In a slow output bearing, 36 steel rollers, 5 mm in diameter and 4.8 mm long, stand on a 70 mm circle, each axis crossed at 90° to the next. One of these parts goes into each of the 36 gaps, 216,000 a year, to keep neighbours from rubbing and tipping. The rollers run in two right-angled grooves that enclose a 5 mm square standing on its corner. Parts enter one at a time through a slot 6 mm wide and may go in either way round. They live in grease, indoors, and only carry the light push of one roller on the next.

The push is light and the number large, so the spacer is moulded in PA6, which slides well on steel in grease.

It is a short cylinder, 4.6 mm across and 2.8 mm thick, with a saddle in each face. The saddles cross at 90° as the rollers do. Because the rollers fan out round the circle, each saddle is cut at two tilts, 3.5° one way and 3.5° the other, and so falls away to both ends. That makes it fit either way round. Each saddle has 0.01 mm of play, 0.7 mm round the whole ring.

Neighbouring rollers stand 6.1 mm apart, which leaves 1.08 mm of nylon between the saddles. The spacer sits on the chord between them, 0.13 mm nearer the inner ring; at 4.6 mm across it still clears that raceway by 0.11 mm, room for swelling. The mould parts across the middle. The gate sits on the edge between the saddles' ends, so its mark points into a free corner of the groove.

The model, in CadQuery:

```python
"""Spacer. Lies between two rollers, z along the raceway. Each face is a saddle; the two cross as the rollers do.
A saddle falls away to both ends as the rollers fan out round the circle, so it fits either way round.
The saddles lie at 45 degrees to x, so the gate's mark on +x always points into a free corner of the raceway."""

import math
import cadquery as cq

ROLLER_PCD, ROLLERS = 70, 36
ROLLER_D = 5
ROLLER_L = 4.8
SPACER_D, SPACER_T = 4.6, 2.8  # it sits on the chord between two rollers, nearer the inner ring, and clears that ring when damp and warm
SPACER_PLAY = 0.01  # in each saddle: 0.7 round the whole ring; the last spacer is picked to leave 0.5 to 1

half = ROLLER_PCD / 2 * math.sin(math.pi / ROLLERS)
fan = math.degrees(math.asin(math.sin(math.pi / ROLLERS) / math.sqrt(2)))

spacer = cq.Workplane("XY").cylinder(SPACER_T, SPACER_D / 2)
roller = cq.Workplane("XY").cylinder(2 * ROLLER_L, ROLLER_D / 2 + SPACER_PLAY)
for lean in (90 - fan, 90 + fan):
    for axis, z in (((1, 0, 0), half), ((0, 1, 0), -half)):
        spacer = spacer.cut(
            roller.rotate((0, 0, 0), axis, lean)
            .translate((0, 0, z))
            .rotate((0, 0, 0), (0, 0, 1), 45)
        )

result = spacer
```
